Six gear motors, 22 mm across, 59 mm long and 90 g each, hang from this part inside a table unit, and a block of spools mounts on its other face, in line with their shafts. From mid-length on the floor that it stands on, the shafts are 15 mm up at 16, 42 and 68 mm to each side, each motor having a 12 mm pilot and M2.5 threads on a 17 mm circle; the block has 4 mm dowels 28 mm up at 55 mm to each side and M4 screws 31 mm up at 42 mm; and the cover's M3 screws come in 48.5 mm up at 55 mm. Three M3 screws come up through the floor, 10.5 mm in from the block's face, at the middle and at 55 mm to each side. Each motor reacts with up to 1 N m, leads cross 41 mm up near the middle, and the floor is 176 mm long between its bends; 150 units are built a year.

An angle of 2 mm 5052 aluminium does the job: one laser blank and one bend, with no tooling at 150 a year. The alloy bends without cracking at a 2 mm inside radius.

The upright is 174 mm long and 39 mm high, so the leads pass over it. Only two ears, 16 mm wide, rise to 54 mm for the cover's screws. The 16 mm foot takes the floor screws. Pressed-in nuts give strong threads in thin sheet; those for the block clear the motor bodies by 1 mm.

Two screws hold each motor across its 17 mm circle, so 1 N m puts 1000/17 = 59 N on each. What matters most is that shafts and spools line up. The 12.1 mm pilot holes and 4.1 mm dowel holes are therefore cut undersize and finished together in one jig after bending.

CAD program (CadQuery, mm):

```python
"""Motor plate, in the table unit's frame: the block's face is at x = 54, y runs along the plate from mid-length,
and z = 0 is the underside of the 2 mm floor, so heights here are 2 more than those above the floor."""

import math
import cadquery as cq

SHEET, BEND_R = 2, 2
CASE_W = 108
LIP_R = 3
COVER_SCREW_Y = (-55, 55)
COVER_SCREW_Z = {-1: 11, 1: 50.5}
CLINCH = {3: (4.2, 6.3, 1.5), 4: (5.4, 7.9, 2)}  # self-clinching nuts: hole, body, height
MOTOR_PITCH, MOTOR_FIRST, AXIS_Z = 26, 16, 17
MOTOR_Y = sorted(side * (MOTOR_FIRST + k * MOTOR_PITCH) for side in (-1, 1) for k in range(3))
MOTOR_PCD = 17
MOTOR_HOLES = [(MOTOR_PCD / 2 * math.cos(math.radians(a)), MOTOR_PCD / 2 * math.sin(math.radians(a))) for a in (0, 180, 90, 270)]
MOTOR_SCREWS, MOTOR_SCREW_CLEAR, PILOT_HOLE = MOTOR_HOLES[:2], 2.9, 12.1
WALL_L, WALL_H, WALL_FOOT, WALL_EAR, WALL_EAR_H = 174, 41, 16, 16, 56
WALL_SCREWS = [(CASE_W / 2 - 10.5, y) for y in (-55, 0, 55)]
BLOCK_SCREWS = [(-42, 16), (42, 16)]
DOWELS = [(-55, 13), (55, 13)]
DOWEL_HOLE = 4.1


def wall_face():
    """The motor plate's upright face, as y and z of the unit, as deep as the foot."""
    return (
        cq.Workplane("YZ", origin=(CASE_W / 2 - WALL_FOOT, 0, 0))
        .pushPoints([(0, WALL_H / 2)])
        .rect(WALL_L, WALL_H)
        .extrude(WALL_FOOT)
        .pushPoints([(y, WALL_EAR_H / 2) for y in COVER_SCREW_Y])
        .rect(WALL_EAR, WALL_EAR_H)
        .extrude(WALL_FOOT)
        .edges("|X and (not <Z)")
        .fillet(LIP_R)
        .pushPoints([(y, COVER_SCREW_Z[1]) for y in COVER_SCREW_Y])
        .circle(CLINCH[3][0] / 2)
        .extrude(WALL_FOOT, combine="cut")
        .pushPoints([(y, AXIS_Z) for y in MOTOR_Y])
        .circle(PILOT_HOLE / 2)
        .extrude(WALL_FOOT, combine="cut")
        .pushPoints([(y + dy, AXIS_Z + dz) for y in MOTOR_Y for dy, dz in MOTOR_SCREWS])
        .circle(MOTOR_SCREW_CLEAR / 2)
        .extrude(WALL_FOOT, combine="cut")
        .pushPoints([(y, AXIS_Z + z) for y, z in DOWELS])
        .circle(DOWEL_HOLE / 2)
        .extrude(WALL_FOOT, combine="cut")
        .pushPoints([(y, AXIS_Z + z) for y, z in BLOCK_SCREWS])
        .circle(CLINCH[4][0] / 2)
        .extrude(WALL_FOOT, combine="cut")
    )


# Sheet bent to an L: the foot on the floor and the upright wall
face_x, foot_x = CASE_W / 2, CASE_W / 2 - WALL_FOOT
bend = BEND_R + SHEET
plate = (
    cq.Workplane("XZ", origin=(0, WALL_L / 2, 0))
    .moveTo(foot_x, SHEET)
    .lineTo(face_x - bend, SHEET)
    .tangentArcPoint((face_x, SHEET + bend), relative=False)
    .lineTo(face_x, WALL_EAR_H)
    .lineTo(face_x - SHEET, WALL_EAR_H)
    .lineTo(face_x - SHEET, SHEET + bend)
    .tangentArcPoint((face_x - bend, 2 * SHEET), relative=False)
    .lineTo(foot_x, 2 * SHEET)
    .close()
    .extrude(WALL_L)
)
plate = plate.intersect(wall_face())
plate = plate.edges("|Z and <X").fillet(LIP_R)
plate = plate.cut(
    cq.Workplane("XY").pushPoints(WALL_SCREWS).circle(CLINCH[3][0] / 2).extrude(2 * SHEET)
)

result = plate
```
